Eleven times in each robot hand, 5,500 times a year, a slow joint needs a bearing in an aluminium cheek 2.6 mm thick, bored 5.5 mm. The steel or aluminium journal in it is 3.96 to 3.97 mm in diameter, swings through about 90°, and presses with up to 430 N at rest. Outside the cheek there is 0.7 mm to the next moving part, which the bearing must also guide sideways; inside, a gear hub runs 0.05 mm from the cheek, so nothing may stand out there.

A rolling bearing has no room in a 5.5 mm bore round a 4 mm shaft, and the joint only swings. A plain bush of phosphor bronze, turned from bar, fits the load and the space.

The seat is 5.52 mm in diameter for a press of 0.02 mm, and 2.6 mm long, so it ends flush with the inside of the cheek. The wall is 0.76 mm.

A flange 7.5 mm across and 0.66 mm thick sets the depth when the bush is pressed in. It also takes the side rub, and leaves 0.04 mm of the 0.7 mm gap as running play.

The 4.0 mm bore runs through the flange too. Less its 0.2 mm lead-in it bears over 3.06 mm, so 430 N gives 430 / (4 × 3.06) = 35 MPa, acceptable for bronze at rest. A chamfer on the seat's end starts the press straight.

CAD program (CadQuery, mm):

```python
"""Journal bush."""

import cadquery as cq

PRESS = 0.02
SHAFT_D = 4
JOURNAL_BUSH = (SHAFT_D, 5.5, 2.6, 7.5, 0.66)


def flanged_bush(press, bore, seat, length, flange, thick):
    """Pressed in as far as its flange, which stands on z = 0."""
    r = (seat + press) / 2
    return (
        cq.Workplane("XZ")
        .polyline([
            (0, -length),
            (r - 0.3, -length),
            (r, 0.3 - length),
            (r, 0),
            (flange / 2, 0),
            (flange / 2, thick - 0.2),
            (flange / 2 - 0.2, thick),
            (0, thick),
        ])
        .close()
        .revolve(360, (0, 0, 0), (0, 1, 0))
        .faces(">Z")
        .workplane(origin=(0, 0, thick))
        .cskHole(bore, bore + 2 * 0.2, 90)
    )


result = flanged_bush(PRESS, *JOURNAL_BUSH)
```
